480 a year. Four M8 bolts hold a ballast keel under a plastic boat, and each needs a hard spacer so that its clamp load doesn't rest on plastic.

Take the underside of the hull's keel shoe as datum. The shoe is ASA with a 12.2 mm hole. Above it, the bonded stack of shoe, hull and pad ends anywhere from 17.5 to 21 mm up, with wider holes that are filled with paste. A steel backing plate with 9 mm holes goes on top. Below the datum come a rubber gasket, 3 mm thick when free, with 16 mm holes, and then the keel's steel flange with 9 mm holes.

The gasket must end up squeezed by 20%, however hard the bolts are tightened. I tighten each bolt to 4 kN; grounding pulls it with 1.5 kN. Everything sits in sea water.

One turned piece does two jobs: it carries the clamp load from flange to backing plate, and it limits the gasket's squeeze.

- **Collar:** 2.4 mm thick, which is 80% of the free gasket. At 15 mm across it passes the gasket's 16 mm hole, and its shoulder bears on the shoe.
- **Shank:** 12 mm, for the shoe's 12.2 hole. It is 21.5 mm long, so it stands proud of even the thickest stack, and paste makes up the rest.
- **Bore:** 8.5 mm clears the bolt.
- **Stress:** the end has a 0.5 mm chamfer, so it meets the plate between diameters of 11 and 9 mm, or 31 mm². At 4 kN that is 127 MPa, below the 205 or so at which 316 yields.

316 matches the flange and plate in sea water. It is turned and drilled from bar, then passivated.

The part in OpenSCAD (millimetres):

```openscad
// Keel sleeve, drawn upside down. Its collar's shoulder is Z = 0, and its shank points to -Z, which is up in the boat.

$fn = 96;

BREAK = 0.5;
KEEL_SLEEVE_D = 12;
KEEL_SLEEVE_BORE = 8.5;
KEEL_SLEEVE_L = 21.5;
KEEL_COLLAR_D = 15;
KEEL_COLLAR_T = 2.4;

module sleeve() {
    rotate_extrude()
        polygon([
            [KEEL_SLEEVE_BORE / 2, -KEEL_SLEEVE_L],
            [KEEL_SLEEVE_D / 2 - BREAK, -KEEL_SLEEVE_L],
            [KEEL_SLEEVE_D / 2, -KEEL_SLEEVE_L + BREAK],
            [KEEL_SLEEVE_D / 2, 0],
            [KEEL_COLLAR_D / 2, 0],
            [KEEL_COLLAR_D / 2, KEEL_COLLAR_T],
            [KEEL_SLEEVE_BORE / 2, KEEL_COLLAR_T]
        ]);
}

sleeve();
```
